- Rear cover over the drive and controls of a rider stacker.
- Datum: its open front edge on the centre line; z from the floor.
- Four M6 threads at x = 55, z = 315 and 596, in brackets with outer faces at y ±410.7.
- Below is a steel skirt, top at 265.5. Inside, a plate reaches x = 300, |y| = 378, z = 760; its rear corners have a 60 mm radius.
- Two 48 mm posts rise at (265, ±335), with 80 mm flanges from z = 782. One screw from above holds each; with it out, the post lifts off.
- A wired dash cover, 410 wide in front, stands through the top. Its lower edge is at z = 796 and must be lapped from outside.
- Leads leave on the near side at x = 245, z = 283: a 20 mm bundle.
- A folded platform stands at x = 353.
- It must come off without unwiring the dash.
- 5 to 35 °C. 40 a year.

A deep one-piece cover at 40 a year suits vacuum forming: one male tool, ABS coloured right through and no paint. The wall is 2.9 mm.

The tool pulls rearward, so everything must taper that way. The sides close in by 1.5° and the top falls by 2.5°. Rear corners have a 105 mm radius and the top edge 34 mm, so the sheet doesn't thin out there. A shallow recess stiffens the broad rear face, which ends at x = 342, 11 mm short of the folded platform.

Front and bottom are open. Round the dash the top rises as a collar to z = 802, lapping the cover by 6 mm with a 1 mm gap. The cowl can thus be lifted and drawn back while the dash stays. First the platform is let down and the two posts come off, as their 80 mm flanges don't pass the cowl's holes.

The posts get 50 mm holes. The leads' 38 mm hole breaks through the lower edge, so the cowl lifts off them. The screw holes are 10 mm, to take sleeves and let the plastic grow.

The part in build123d (millimetres):

```python
"""Cowl. Its open front edge, the brief's x = 0, is at x = 570 here; y and z are the brief's.

With its four screws out, the two posts off and the platform down, it is lifted off the leads in its notch and drawn back.
"""

import math
from build123d import *

Y = Vector(0, 1, 0)
Z = Vector(0, 0, 1)
CUT = Mode.SUBTRACT
SIDES = (-1, 1)  # near, far
BODY_Y, REAR, CORNER_R, TAPER = 415, 912, 105, 1.5
COWL_FRONT, COWL_FOOT, COWL_TOP, DASH_TOP, DASH_Y, DASH_REAR, TOP_SLOPE = 570, 268, 790, 840, 205, 845, 2.5
COWL_WALL, COWL_KNEE, COWL_SWEEP, COWL_EDGE = 2.9, 420, 2200, 34
COWL_SCREW_X, COWL_SCREWS, SCOOP_HALF, SCOOP_FOOT = 625, (315, 596), 112, 440
DASH_SEAM = 802
DASH_LAP = 6
GUARD_X = 835
GUARD_Y = 335
COWL_NOTCH = (815, 283)


def plan(z):
    """Sketch plane at height z: points are (x, y), and it extrudes upward."""
    return Plane.XY.offset(z)


def side(y):
    """Sketch plane at y: points are (x, z), and it extrudes toward -y."""
    return Plane.XZ.offset(-y)


def outline(points):
    """A closed sketch through corners (u, v) or (u, v, radius)."""
    corners, path = [Vector(p[0], p[1]) for p in points], []
    for k, (corner, p) in enumerate(zip(corners, points)):
        if len(p) < 3 or not p[2]:
            path.append((corner,))
            continue
        a, b = (corners[k - 1] - corner).normalized(), (corners[(k + 1) % len(corners)] - corner).normalized()
        half = math.radians(a.get_angle(b)) / 2
        path.append((corner + a * (p[2] / math.tan(half)), corner + (a + b).normalized() * (p[2] / math.sin(half) - p[2]), corner + b * (p[2] / math.tan(half))))
    edges = []
    for here, after in zip(path, path[1:] + path[:1]):
        edges += [Edge.make_three_point_arc(*here)] if len(here) > 1 else []
        edges += [Edge.make_line(here[-1], after[0])] if (after[0] - here[-1]).length > 1e-6 else []
    return Face(Wire(edges))


def rect(u0, u1, v0, v1, r=0):
    return [(u0, v0, r), (u1, v0, r), (u1, v1, r), (u0, v1, r)]


def slab(plane, points, depth, mode=Mode.ADD):
    """Extrudes a sketch along its plane's normal."""
    extrude(plane * outline(points), depth, dir=plane.z_dir, mode=mode)


def block(x0, x1, y0, y1, z0, z1, r=0, mode=Mode.ADD):
    slab(plan(min(z0, z1)), rect(x0, x1, y0, y1, r), abs(z1 - z0), mode)


def pegs(points, along, d, length, mode=Mode.ADD):
    with Locations(*[Plane(p, z_dir=along) for p in points]):
        Cylinder(d / 2, length, align=(Align.CENTER, Align.CENTER, Align.MIN), mode=mode)


def holes(points, along, d, depth):
    pegs(points, along, d, depth, CUT)


def polar(r, degrees):
    return r * math.cos(math.radians(degrees)), r * math.sin(math.radians(degrees))


def flank(s, x, z, out=0):
    """The place on the tapering side of skirt and cowl; its z axis points outward and its y axis is upright."""
    along, normal = Vector(*polar(1, -s * TAPER)), Vector(*polar(1, s * (90 - TAPER)))
    return Plane(Vector(COWL_FRONT, s * BODY_Y, z) + along * (x - COWL_FRONT) + normal * out, x_dir=along, z_dir=normal)


SHOULDER = Plane((COWL_FRONT, 0, COWL_TOP), x_dir=Y, z_dir=(math.sin(math.radians(TOP_SLOPE)), 0, math.cos(math.radians(TOP_SLOPE))))
DASH = Plane((COWL_FRONT, 0, DASH_TOP), x_dir=Y, z_dir=SHOULDER.z_dir)


def trimmed(planes, inset):
    for plane in planes:
        split(bisect_by=plane.offset(-inset), keep=Keep.BOTTOM)


def rim_of(part, plane, x0):
    """The edges of the face that lies on that plane, except the open front one."""
    return [e for e in part.edges() if all(abs(plane.to_local_coords(e.position_at(f)).Z) < 0.01 for f in (0, 0.5, 1)) and e.center().X > x0 + 1]


def dash_body(inset, x0, z0, grown=0, closed=False):
    """The dash as a solid; grown, it is the cowl's collar round it."""
    lean = math.tan(math.radians(25))
    with BuildPart() as p:
        block(x0, 900, -300, 300, z0, DASH_TOP + 10)
        trimmed([Plane((COWL_FRONT, s * DASH_Y, COWL_TOP), z_dir=(0.12, s, lean)) for s in SIDES] + [Plane((DASH_REAR, 0, COWL_TOP - 12), z_dir=(1, 0, lean))], inset - grown)
        fillet([e for e in p.edges() if e.center().X > 780 and abs(e.center().Y) > 100 and abs(e.tangent_at(0.5).Z) > 0.5], 110 - inset + grown)
        if closed:
            trimmed([Plane((COWL_FRONT, 0, DASH_SEAM - DASH_LAP), z_dir=(-1, 0, 0.07))], inset)
            fillet([e for e in p.edges() if e.center().X < 600 and abs(e.tangent_at(0.5).Z) > 0.5], 20 - inset)
        trimmed([DASH], inset)
        fillet(rim_of(p.part, DASH.offset(-inset), x0), 16 - inset)
    return p.part


def cowl_body(inset, x0=COWL_FRONT, z0=COWL_FOOT):
    """The cowl as a solid; with its wall as inset, the room inside."""
    sweep, high = COWL_SWEEP - inset, COWL_TOP + 10
    with BuildPart() as shell:
        with BuildSketch(side(BODY_Y + 10)):
            with BuildLine():
                top = (REAR - COWL_SWEEP + math.sqrt(sweep ** 2 - (high - COWL_KNEE) ** 2), high)
                Polyline(top, (x0, high), (x0, z0), (REAR - inset, z0), (REAR - inset, COWL_KNEE))
                TangentArc((REAR - inset, COWL_KNEE), top, tangent=(0, 1))
            make_face()
        extrude(amount=2 * BODY_Y + 20)
        trimmed([flank(s, COWL_FRONT, 0) for s in SIDES], inset)
        fillet([e for e in shell.edges() if abs(e.center().Y) > 390 and e.center().X > 860], CORNER_R - inset)
        trimmed([SHOULDER], inset)
        fillet(rim_of(shell.part, SHOULDER.offset(-inset), x0), COWL_EDGE - inset)
    collar = dash_body(inset, x0, COWL_TOP - 35, COWL_WALL + 1)
    scoop, flare = Plane((903, 0, SCOOP_FOOT), x_dir=Y, z_dir=(1, 0, 0.07)).offset(-inset), 40
    grown = lambda e: outline([(-SCOOP_HALF - e, -e, 104 + e), (SCOOP_HALF + e, -e, 104 + e), (SCOOP_HALF + e, 420), (-SCOOP_HALF - e, 420)])
    rim = inset * math.tan(math.radians(flare / 2))
    with BuildPart() as p:
        add(shell.part)
        loft([scoop * grown(rim), scoop.offset(30) * grown(rim + 30 / math.tan(math.radians(flare)))], ruled=True, mode=CUT)
        add(collar)
        fillet([e for e in rim_of(p.part, SHOULDER.offset(-inset), x0) if abs(e.center().Y) < DASH_Y + 25 and e.center().X < DASH_REAR + 7], 10 + inset)
    return p.part


with BuildPart() as p:
    add(cowl_body(0))
    add(cowl_body(COWL_WALL, COWL_FRONT - 1, COWL_FOOT - 1), mode=CUT)
    split(bisect_by=plan(DASH_SEAM), keep=Keep.BOTTOM)
    holes([(GUARD_X, s * GUARD_Y, COWL_TOP) for s in SIDES], -Z, 50, 30)
    holes([flank(-1, *COWL_NOTCH).origin], -flank(-1, 0, 0).z_dir, 38, 12)
    for s in SIDES:
        holes([flank(s, COWL_SCREW_X, z).origin for z in COWL_SCREWS], -flank(s, 0, 0).z_dir, 10, 5)

result = p.part
```
